Four identical columns hold up the waist drive of a small robot arm, and 80 are needed a year. They stand on a 90 mm square between two flat plates whose facing surfaces are 121 mm apart. Either plate can be recessed up to 2 mm to locate a column. The upper plate's edges lie 9 mm outside the column centres. One M6 screw comes through each plate on the column's axis and reaches about 12 mm into it. At the drives' peak torques a column sees up to 645 N along its axis and 212 N sideways. Sideways give matters most, because the arm magnifies it. The air is dry, but hands touch the columns.

Stiffness against the sideways load decides this piece. A 14 mm steel post, held at both ends over 121 mm, bends 212 × 121³ / (12 × 206,000 × 1,864) = 0.08 mm. Aluminium would bend three times as much, and a 12 mm steel post nearly twice. At 16 mm only 1 mm of the upper plate would remain outside the recess; 14 mm leaves 2 mm.

The post is turned from C45 and its outside ground to 13.96 mm, an easy fit in 14 mm recesses. It is 124 mm long, so each end sits 1.5 mm deep in its plate and the recess, not the screw, locates it. Both ends are tapped M6, with 4 mm of wall round the thread, and have 0.3 mm chamfers to find the recesses. Blackening, then oil, protects it without changing the fit; the black layer alone would let it rust where hands touch it.

The model, in OpenSCAD:

```openscad
// Post.

$fn = 96;

M6_PITCH = 1;
SLIP = 0.02;
LEAD_IN = 0.3;
RECESS = 1.5;
TABLE_TOP = 63;
PLATE_T = 12;
POST_D = 14;
TOP_T = 10;
TOP_Z = 218;
eps = 0.01;

FOOT_Z = TABLE_TOP + PLATE_T;
POST_Z = FOOT_Z + PLATE_T - RECESS;
POST_L = TOP_Z - TOP_T + RECESS - POST_Z;

// [m, pitch, length, grip]
POST_FOOT_SCREWS = [6, M6_PITCH, 16, 4];
POST_TOP_SCREWS = [6, M6_PITCH, 20, TOP_T - RECESS];


module hole(d, depth) {
    translate([0, 0, -depth])
        cylinder(d = d, h = depth + eps);
}

// Blind: the thread runs 1.5 pitches past the screw's tip, the drill 2 more.
module tapped(screw) {
    m = screw[0];
    pitch = screw[1];
    depth = ceil(2 * (screw[2] - screw[3] + 1.5 * pitch)) / 2;
    hole(m, depth);
    hole(m - pitch, depth + 2 * pitch);
}

module chamfered_rod(r, h, c) {
    rotate_extrude()
        polygon([
            [0, 0], [r - c, 0], [r, c],
            [r, h - c], [r - c, h], [0, h]
        ]);
}


difference() {
    chamfered_rod(POST_D / 2 - SLIP, POST_L, LEAD_IN);
    rotate([180, 0, 0])
        tapped(POST_FOOT_SCREWS);
    translate([0, 0, POST_L])
        tapped(POST_TOP_SCREWS);
}
```
